- A side table of at least 600 x 450 mm for a grill cart. Folded down, it closes the cart's side.
- Datum: the middle of its hinge line; x outward, z up. Post faces stand 245 mm to each side, and shoulder screws, 9 mm in diameter and 4.5 mm long, enter them from the table's side.
- The worktop's rim hangs over it to x = 28, at z = 33.
- Folded, it hangs above a ledge 702 mm below the hinge. For the hand, the ledge is cut away from x = -14 outward, 50 mm to each side of the middle. Two magnets, 54 mm wide and 139 mm to each side, face outward at x = -27, 687 mm below the hinge. They must hold it.
- Two 40 mm square legs, centred 205 mm to each side, pivot at x = 670, z = -9 and fold up under it. Their stays, with their rivets, reach 233 mm to each side and swing out past its rim.
- A strap for the folded legs is held by a 4 mm rivet near the hinge.
- One hand pulls it open at its free end.
- 200 N anywhere; hot pans, rain. 20,000 a year.

Magnets must hold a surface that takes heat and rain without paint, which points to 430 stainless: it is magnetic, and 304 is not.

The tray is 715 x 484 x 40 mm, in 1 mm sheet. Its width leaves 3 mm at each post. Its end reaches 696 mm from the hinge and passes about 5 mm over the ledge. The top lies 13 mm above the hinge and the rim 27 mm below it, so the rim lands on the magnets.

200 N in the middle of the 670 mm span gives 33.5 Nm. Should one 40 x 1 mm side wall take it all, it sees 126 MPa, against a yield of 205.

The side lips are only 7 mm, so the stays' rivets pass them with nearly 2 mm to spare. The end lips are 18 mm, to cover the magnets, and stop short of the legs. A 100 x 20 mm slot in the end wall takes the hand.

It is blanked and folded, with corners welded, ground and brushed.

CAD program (CadQuery, mm):

```python
"""Long table. Origin in the middle of the top face; the hinge line lies at x = -338.5, z = -13.

LONG_IN, LONG_OUT, LONG_Z and the pivot's place count from the cart's middle and the ground.
"""

import cadquery as cq

SHEET = 1
CORNER_GAP, SEAM = 0.5, 0.1  # a tray's bends end this far short of each other; the gap in a welded corner
LIP_CLEAR = 80
RIVET_HOLE = 4.2
SHOULDER_HOLE = 9.4
LONG_IN, LONG_OUT, LONG_W, LONG_H, LONG_Z, LONG_LIP, LONG_END_LIP = 378, 1093, 484, 40, 835, 7, 18
LONG_X, LONG_L = (LONG_IN + LONG_OUT) / 2, LONG_OUT - LONG_IN
HAND_SLOT = (100, 20)
PIVOT_X, PIVOT_Z = 397, 822  # the table's end swings 5 clear of the ledge
LEG_Y = 203.5
OUTER = 40


def channel(length, w, h, t, lip=0):
    """A face on z = 0 with two walls hanging from its long edges, and their inward lips."""
    bends = "|X" if lip else "|X and >Z"
    depth = h - 2 * t if lip else h - t
    outside = (
        cq.Workplane("XY", origin=(0, 0, -h))
        .box(length, w, h, centered=(True, True, False))
        .edges(bends)
        .fillet(2 * t)
    )
    inside = (
        cq.Workplane("XY", origin=(0, 0, -t - depth))
        .box(length, w - 2 * t, depth, centered=(True, True, False))
        .edges(bends)
        .fillet(t)
    )
    sheet = outside.cut(inside)
    if lip:
        sheet = sheet.cut(cq.Workplane("XY", origin=(0, 0, -h)).box(length, w - 2 * lip, 2 * t))
    return sheet


def tray(l, w, h, t, lip=0, end_lip=0, end_clear=LIP_CLEAR):
    """Four walls. The lips of the end walls stop end_clear short of the corners, so that the brake's punch passes them."""
    corner = 2 * t + CORNER_GAP
    ends = channel(w - 2 * corner, l, h, t)
    if end_lip:
        notch = cq.Workplane("XY", origin=(0, 0, -h)).box(w - 2 * end_clear + 3 * t, l, 2 * corner + t)
        ends = ends.cut(notch).union(channel(w - 2 * end_clear, l, h, t, end_lip))
    return channel(l - 2 * corner, w, h, t, lip).union(ends.rotate((0, 0, 0), (0, 0, 1), 90))


def top_tray(l, w, h, lip, end_lip, end_clear=LIP_CLEAR):
    """A stainless top: its walls run on past their bends and meet, to be welded and ground."""
    t = SHEET
    corners = (
        cq.Workplane("XY", origin=(0, 0, -h))
        .rarray(l - t, w - 4 * t, 2, 2)
        .box(t, 4 * t, h, centered=(True, True, False))
    )
    top = cq.Workplane("XY", origin=(0, 0, -2 * t)).box(l, w, 2 * t, centered=(True, True, False))
    return (
        channel(l - 2 * (t + SEAM), w, h, t, lip)
        .union(corners)
        .cut(top)
        .union(tray(l, w, h, t, lip, end_lip, end_clear))
    )


table = top_tray(LONG_L, LONG_W, LONG_H, LONG_LIP, LONG_END_LIP, LONG_W / 2 - LEG_Y + OUTER / 2 + 3)

hand_slot = (
    cq.Workplane("YZ", origin=(LONG_L / 2, 0, -LONG_H / 2))
    .slot2D(*HAND_SLOT)
    .extrude(-SHEET)
)
pivot_holes = (
    cq.Workplane("XZ", origin=(PIVOT_X - LONG_X, 0, PIVOT_Z - LONG_Z))
    .circle(SHOULDER_HOLE / 2)
    .extrude(LONG_W, both=True)
)
strap_hole = (  # for the strap
    cq.Workplane("XY", origin=((LONG_END_LIP - LONG_L) / 2, 0, -LONG_H))
    .circle(RIVET_HOLE / 2)
    .extrude(SHEET, both=True)
)

result = table.cut(hand_slot).cut(pivot_holes).cut(strap_hole)
```
